- Top of a small extraction hood that surrounds a router's tool. An air lift lowers it by 150 mm and raises it again.
- Datum: the spindle's axis, x toward the hose, y to the rear. The underside of this part is z 0 when raised.
- A round sleeve, 145 mm in diameter, stands on the axis and must pass through freely. Its lower end is at z −120.
- Above it, a gear rim has its underside at z 12. The shaft of the rim's pinion, 14 mm in diameter, stands at x 0, y 112 and ends at z 9.
- Hose spigot: tube 180 outside, 176 inside, standing on top at x 200.
- Lift bracket: a foot 36 x 10 mm stands on top, from x −89 to −53 and y 150 to 160.
- A sheet skirt and a ring of brushes hang from the outer edge. Cutters are up to 100 mm across.
- The complete hood weighs about 5 kg and moves at 300 mm/s.
- Everything is welded on, except the brushes. 60 a year.

Sleeve and hose stand side by side, so the lid is a slot shape: two half circles of 122 mm radius, 200 apart. Its edge has no corners, and the skirt can follow it in two plain U-shaped halves.

The hole round the sleeve is 151 mm, which leaves 3 mm all round as the lid moves along it. Fully lowered, the lid's top is at z −144, 24 mm below the sleeve's end, and the extraction also draws air in through that gap. The hose hole is 174 mm, a little smaller than the spigot's bore, so the tube stands fully on metal. Between the two holes 37.5 mm remain.

The lift's foot lies outside the slot shape. An ear reaches out to it and runs 6 mm past its sides and 5 mm behind it, as room for the weld.

I cut it by laser from 6 mm S235. That is stiff enough to weld on without edge folds, and leaves 6 mm to the gear rim and 3 mm to the end of the pinion's shaft.

The model, in build123d:

```python
"""Dust lid, raised. x and y start at the spindle's axis, but z starts at the floor: the underside, z 0 in the brief, is at DUST_Z = 1620."""

from build123d import *

UP = (0, 0, 1)
RIGHT = (1, 0, 0)
REAR = (0, 1, 0)
NOSE_Z = 1465
C_OD = 145
DUST_Z = NOSE_Z + 155
DUST_R = 122
DUST_STUB_X = 200
DUST_STUB_D = 180
DUST_T = 6
BRACKET_X, BRACKET_Y, BRACKET_T = (-89, -53), 150, 10  # the hood hangs from its lift on it


def facing(point, way):
    """The place at a point whose z runs that way."""
    return Plane(point, z_dir=way).location


def rods(points, way, d, length, start=0, mode=Mode.ADD):
    with Locations(*[facing(Vector(p) + Vector(way) * start, way) for p in points]):
        Cylinder(d / 2, length, align=(Align.CENTER, Align.CENTER, Align.MIN), mode=mode)


def rod(d, z, at=(0, 0), mode=Mode.ADD):
    rods([(*at, z[0])], UP, d, z[1] - z[0], mode=mode)


def across(axis, at):
    """The sketch plane square to an axis: its x and y are the other two axes in their order."""
    return Plane.YZ.offset(at) if axis == "x" else Plane.XZ.offset(-at) if axis == "y" else Plane.XY.offset(at)


def sweep_along(face, axis, ends, mode=Mode.ADD):
    extrude(across(axis, ends[0]) * face, ends[1] - ends[0], dir={"x": RIGHT, "y": REAR, "z": UP}[axis], mode=mode)


def outline(*corners):
    """A polygon; a corner's third number rounds it."""
    with BuildSketch() as sketch:
        Polygon(*[c[:2] for c in corners], align=None)
        for c in corners:
            if len(c) > 2:
                fillet(sketch.vertices().sort_by_distance((*c[:2], 0))[0], c[2])
    return sketch.sketch


def racetrack(length, r):
    """Two half circles, at x = 0 and x = length."""
    with BuildSketch() as sketch:
        with Locations((length / 2, 0)):
            SlotCenterToCenter(length, 2 * r)
    return sketch.sketch


(x0, x1), edge = (BRACKET_X[0] - 6, BRACKET_X[1] + 6), BRACKET_Y + BRACKET_T + 5
with BuildPart() as lid:
    sweep_along(racetrack(DUST_STUB_X, DUST_R), "z", (DUST_Z, DUST_Z + DUST_T))
    sweep_along(outline((x0, 0), (60, 0), (60, DUST_R - 10), (x1, edge, 5), (x0, edge, 5)), "z", (DUST_Z, DUST_Z + DUST_T))
    rod(C_OD + 6, (DUST_Z, DUST_Z + DUST_T), mode=Mode.SUBTRACT)
    rod(DUST_STUB_D - 6, (DUST_Z, DUST_Z + DUST_T), (DUST_STUB_X, 0), Mode.SUBTRACT)

result = lid.part
```
